- Keeps walls, ceilings and open palms off the four propellers of a 40 g indoor toy.
- Datum: centre of the flat joint on the frame's rim, z up.
- Frame's rim at the joint: outside radius 57.4 mm, wall 0.9 mm, with notches 21 mm wide on the diagonals that continue upward as windows to z 4.1.
- Frame's peg holes: 1.4 mm, 4.8 deep, at radius 55.8, at 15, 30, 60 and 75° in each quarter.
- Screws, 1.4 mm, from below at radius 54.3 on the four main directions, ending at z 3.5. Recesses there: 3.0 mm wide, 0.6 deep.
- Propellers: 38 mm, on a 51 mm square; hubs reach z 3.7. They draw their air through this part.
- Loads: bumps of 0.02 J; 0.25 N steady against a ceiling.
- Height limit: z 34. Every gram counts.
- 200,000 a year.

Air must pass and mass must stay low, so this is an open web: sixteen spokes 0.9 mm thick, two rings and a small centre disc. Four spokes are 2 mm wide and stand over the screws; the others are 1.7 mm. The crown is a shallow sphere of 140 mm radius, topping out at z 27. Over the hubs that leaves nearly 18 mm, so a palm laid on the spokes stays clear.

It is injection moulded in ABS from a gate in the disc, which feeds all spokes evenly. The legs lean in 5° and the spokes' flanks slope, so the tool opens straight up and down. The windows are open at the joint and need no slides. Rounded corners of 0.9 mm ease the stress where spokes meet disc, rings and band.

Sixteen 1.2 mm pegs, 3 mm long, keep the thin band in line with the frame. Four posts enter the recesses and take the screws in 1.1 mm pilots.

The model, in build123d:

```python
"""Upper cage, drawn where it sits on the craft: z = 0 is the floor under the feet, and the joint with the frame's rim lies at z = 30.6."""

import math
from functools import cache
from build123d import *

WALL = 0.9
DRAFT = 1
RIB_DRAFT = 0.6
ON_FLOOR = (Align.CENTER, Align.CENTER, Align.MIN)
DIAGONAL = 45
RIM_R = 57.5
RIM_Z0, RIM_JOINT, RIM_Z1 = 24.8, 30.6, 37.6
WINDOW_W, WINDOW_Z0, WINDOW_Z1, WINDOW_CORNER = 21, 28.1, 34.7, 1.8
PEG_R, PEG_ANGLES = 55.8, (15, 30, 60, 75)
PEG_D = 1.2
PEG_L = 3
PEG_RIB_D = 1.9
RIM_SCREW_R = 54.3
CAGE_PILOT_DEPTH = 7
POST_D, POST_WEB = 2.8, 0.9
PILOT_D = 1.1
SPIGOT_DEPTH, LEAD_IN = 0.6, 0.3
CROWN_Z, CROWN_R, KNEE_R = 57.6, 140, 3
LEG_R, LEG_LEAN = 57.3, 5
SPOKES, SPOKE_W, MAIN_SPOKE_W, SPOKE_T, SPOKE_CROWN, SPOKE_FLANK = 16, 1.7, 2, 0.9, 0.4, 8
DISC_R, RING_RADII, RING_W, RING_PROUD, DISC_EDGE = 11, (27.5, 43.3), 1.6, 0.04, 0.4
STUD_D, STUD_L = 3, 1.8
BLEND_R, BLEND_SUNK, CROWN_DIMPLE_D = 0.9, 0.1, 2.4
DIMPLE_DEPTH = 0.2


def tan(degrees):
    return math.tan(math.radians(degrees))


def polar(r, degrees, z=0, across=0):
    a = math.radians(degrees)
    return Vector(r * math.cos(a) - across * math.sin(a), r * math.sin(a) + across * math.cos(a), z)


def round_z(shape, count, start=0):
    """Copies of a shape, evenly spaced about z."""
    return [shape.rotate(Axis.Z, start + 360 / count * k, transform=True) for k in range(count)]


def turned(*points, rounds=()):
    """A solid of revolution about z through (r, z) points; rounds: (index of a point, radius)."""
    with BuildPart() as body:
        with BuildSketch(Plane.XZ) as section:
            Polygon(*points, align=None)
            for index, radius in rounds:
                fillet(section.vertices().sort_by_distance((*points[index], 0))[0], radius)
        revolve(axis=Axis.Z)
    return body.part


def pin(d, z0, z1, draft=RIB_DRAFT):
    """A round pin of diameter d at z0 that narrows toward z1."""
    return turned((0, z0), (d / 2, z0), (d / 2 - abs(z1 - z0) * tan(draft), z1), (0, z1))


def lead_in_hole(d, z0, z1, draft=0):
    """A hole from z0 to z1 with a chamfer at its mouth, z0; with draft, d is its size half way down."""
    way, lean = math.copysign(1, z1 - z0), abs(z1 - z0) * tan(draft) / 2
    return turned((0, z0), (d / 2 + lean + LEAD_IN / 2, z0), (d / 2 + lean, z0 + way * LEAD_IN), (d / 2 - lean, z1), (0, z1))


def drafted(points, z0, z1, draft=RIB_DRAFT, corner=0):
    """A prism on an anticlockwise polygon at z0 that narrows toward z1."""
    way = 1 if z1 > z0 else -1
    with BuildPart() as prism:
        with BuildSketch() as plan:
            Polygon(*[(x, way * y) for x, y in points[::way]], align=None)
            if corner:
                fillet(plan.vertices(), corner)
        extrude(amount=abs(z1 - z0), taper=draft)
    return Pos(0, 0, z0) * Rot(90 - 90 * way, 0, 0) * prism.part


def corners(x0, x1, width, y=0):
    return [(x0, y - width / 2), (x1, y - width / 2), (x1, y + width / 2), (x0, y + width / 2)]


@cache
def rim_window():
    """The window that both bands leave on a diagonal, lying on +x."""
    with BuildPart() as window:
        with BuildSketch(Plane.YZ.offset(RIM_R - 2.6)):
            with Locations((0, (WINDOW_Z0 + WINDOW_Z1) / 2)):
                RectangleRounded(WINDOW_W, WINDOW_Z1 - WINDOW_Z0, WINDOW_CORNER)
        extrude(amount=4)
    return window.part


def peg_places():
    return [Rot(0, 0, quarter + angle) * Pos(PEG_R, 0) for quarter in range(0, 360, 90) for angle in PEG_ANGLES]


def crown_z(r, inset=0):
    return CROWN_Z - CROWN_R + math.sqrt((CROWN_R - inset) ** 2 - r * r)


def cage_section(inset, z0):
    """Half the section of all that lies inset under the spokes' outside, down to z0."""
    leg = lambda z: (LEG_R - inset - (z - RIM_Z1) * tan(LEG_LEAN), z)
    with BuildSketch() as section:
        Polygon((0, z0), leg(z0), leg(CROWN_Z + 1), (0, CROWN_Z + 1), align=None)
        with Locations((0, CROWN_Z - CROWN_R)):
            Circle(CROWN_R - inset, mode=Mode.INTERSECT)
        fillet(section.vertices().sort_by_distance((RIM_R, crown_z(RIM_R), 0))[0], KNEE_R - inset)
    return section.sketch


def spoke(width):
    """Up the leg, round the knee and over the crown into the disc. Its flanks lean, which gives the leg its draft too."""
    crown, knee, leg = (Plane.XZ * cage_section(0, RIM_Z1 - 0.4)).edges().filter_by(lambda e: e.center().X > 1 and e.center().Z > RIM_Z1).sort_by(Axis.X)
    root, top = leg.vertices().sort_by(Axis.Z)
    bend = crown.vertices().sort_by(Axis.X)[-1]
    over = lambda r: (r, 0, crown_z(r))
    with BuildPart() as bar:
        with BuildLine() as path:
            Line(root, top)
            ThreePointArc(top, knee @ 0.5, bend)
            ThreePointArc(bend, over(RING_RADII[0]), over(DISC_R - 1))
        with BuildSketch(Plane(root, x_dir=(0, 1, 0), z_dir=Vector(top) - Vector(root))):
            half = width / 2 - (SPOKE_T - SPOKE_CROWN) * tan(SPOKE_FLANK)
            with BuildLine():
                Polyline((half, SPOKE_CROWN), (width / 2, SPOKE_T), (-width / 2, SPOKE_T), (-half, SPOKE_CROWN))
                ThreePointArc((-half, SPOKE_CROWN), (0, 0), (half, SPOKE_CROWN))
            make_face()
        sweep(path=path.wire())
    return bar.part


def cage_ring(r):
    at = lambda out, inset: (r + out * RING_W / 2, crown_z(r + out * RING_W / 2, inset))
    with BuildPart() as ring:
        with BuildSketch(Plane.XZ.rotated((0, 0, 180 / SPOKES))):
            with BuildLine():
                Polyline(at(-1, SPOKE_CROWN - 0.1), at(-1, SPOKE_T + RING_PROUD), at(1, SPOKE_T + RING_PROUD), at(1, SPOKE_CROWN - 0.1))
                ThreePointArc(at(1, SPOKE_CROWN - 0.1), at(0, -RING_PROUD), at(-1, SPOKE_CROWN - 0.1))
            make_face()
        revolve(axis=Axis.Z)
    return ring.part


def cage_disc():
    with BuildPart() as disc:
        with BuildSketch(Plane.XZ) as section:
            with Locations((0, CROWN_Z - CROWN_R)):
                Circle(CROWN_R + RING_PROUD)
                Circle(CROWN_R - SPOKE_T - RING_PROUD, mode=Mode.SUBTRACT)
            Rectangle(DISC_R, CROWN_Z + 1, align=Align.MIN, mode=Mode.INTERSECT)
            fillet(section.vertices().group_by(Axis.X)[-1].sort_by(Axis.Y)[-1], DISC_EDGE)
        revolve(axis=Axis.Z)
        add(pin(2 * CROWN_DIMPLE_D, CROWN_Z - SPOKE_T, CROWN_Z - SPOKE_T - DIMPLE_DEPTH, 75))  # keeps the wall under the gate's dimple
        add(pin(CROWN_DIMPLE_D, CROWN_Z + RING_PROUD, CROWN_Z - DIMPLE_DEPTH, 45), mode=Mode.SUBTRACT)
    return Rot(0, 0, 180 / SPOKES) * disc.part


def spoke_blends(width):
    """The rounded corners where a spoke on +x meets the disc, both rings and the band."""
    aside = width / 2 - BLEND_SUNK + BLEND_R
    with BuildPart() as blends:
        with BuildSketch():
            for r, edges in ((DISC_R - RING_W / 2, (1,)), *((r, (1, -1)) for r in RING_RADII)):
                x = [math.sqrt((r + out * (RING_W / 2 - BLEND_SUNK + BLEND_R)) ** 2 - aside ** 2) for out in edges]
                Polygon(*corners(x[-1] if len(x) > 1 else r, x[0], 2 * aside), align=None)
                with Locations(*[(at, side * aside) for at in x for side in (1, -1)]):
                    Circle(BLEND_R, mode=Mode.SUBTRACT)
        extrude(amount=CROWN_Z)
        with BuildSketch(Plane.XZ.rotated((0, 0, 180))):
            with Locations((0, CROWN_Z - CROWN_R)):
                Circle(CROWN_R - SPOKE_CROWN / 2)
                Circle(CROWN_R - SPOKE_T - RING_PROUD / 2, mode=Mode.SUBTRACT)
            Rectangle(RIM_R, CROWN_Z, align=Align.MIN, mode=Mode.INTERSECT)
        revolve(axis=Axis.Z, mode=Mode.INTERSECT)
        with BuildSketch(Plane.YZ.offset(LEG_R - SPOKE_T + BLEND_SUNK)):
            with Locations((0, RIM_Z1 - BLEND_SUNK)):
                Rectangle(2 * aside, BLEND_R, align=ON_FLOOR[1:])
            with Locations(*[(side * aside, RIM_Z1 - BLEND_SUNK + BLEND_R) for side in (1, -1)]):
                Circle(BLEND_R - BLEND_SUNK / 2, mode=Mode.SUBTRACT)
        extrude(amount=SPOKE_T - 3 * BLEND_SUNK)
    return blends.part


def cage_hangers():
    """The screw post under a main spoke, webbed to its leg, and the ejector stud under the inner ring beside it."""
    top, tip = CROWN_Z, RIM_JOINT - SPIGOT_DEPTH
    with BuildPart() as hangers:
        with Locations((RIM_SCREW_R, 0)):
            add(pin(POST_D + 2 * (top - tip) * tan(RIB_DRAFT), top, tip))
        add(drafted(corners(RIM_SCREW_R, RIM_R, POST_WEB + 2 * (top - RIM_JOINT) * tan(RIB_DRAFT)), top, RIM_JOINT))
        with Locations(polar(RING_RADII[0], DIAGONAL)):
            add(pin(STUD_D + 0.2, top, crown_z(RING_RADII[0], SPOKE_T) - STUD_L, 2 * DRAFT))
        with BuildSketch(Plane.XZ.rotated((0, 0, 180))):
            add(cage_section(SPOKE_T * 0.6, tip - 1))
        revolve(axis=Axis.Z, mode=Mode.INTERSECT)
        with Locations((RIM_SCREW_R, 0)):
            add(lead_in_hole(PILOT_D, tip, tip + CAGE_PILOT_DEPTH, RIB_DRAFT), mode=Mode.SUBTRACT)
    return hangers.part


@cache
def make_upper_cage():
    r0 = RIM_R - (RIM_JOINT - RIM_Z0) * tan(RIB_DRAFT)
    r1 = r0 - (RIM_Z1 - RIM_JOINT) * tan(RIB_DRAFT)
    tip = RIM_JOINT - PEG_L
    with BuildPart() as cage:
        add(turned((r0 - WALL, RIM_JOINT), (r0, RIM_JOINT), (r1, RIM_Z1), (r1 - WALL, RIM_Z1)))
        with PolarLocations(0, 4, DIAGONAL):
            add(rim_window(), mode=Mode.SUBTRACT)
        with Locations(*peg_places()):
            add(turned((0, tip), (PEG_D / 2 - LEAD_IN, tip), (PEG_D / 2, tip + LEAD_IN), (PEG_D / 2, RIM_JOINT), (0, RIM_JOINT)))
            add(pin(PEG_RIB_D, RIM_Z1, RIM_JOINT))
        add([*round_z(spoke(MAIN_SPOKE_W), 4), *[s for k, s in enumerate(round_z(spoke(SPOKE_W), SPOKES)) if k % 4]])
        add([cage_disc(), *map(cage_ring, RING_RADII)])
        add([*round_z(spoke_blends(MAIN_SPOKE_W), 4), *[s for k, s in enumerate(round_z(spoke_blends(SPOKE_W), SPOKES)) if k % 4]])
        add(round_z(cage_hangers(), 4))
    return cage.part


result = make_upper_cage()
```
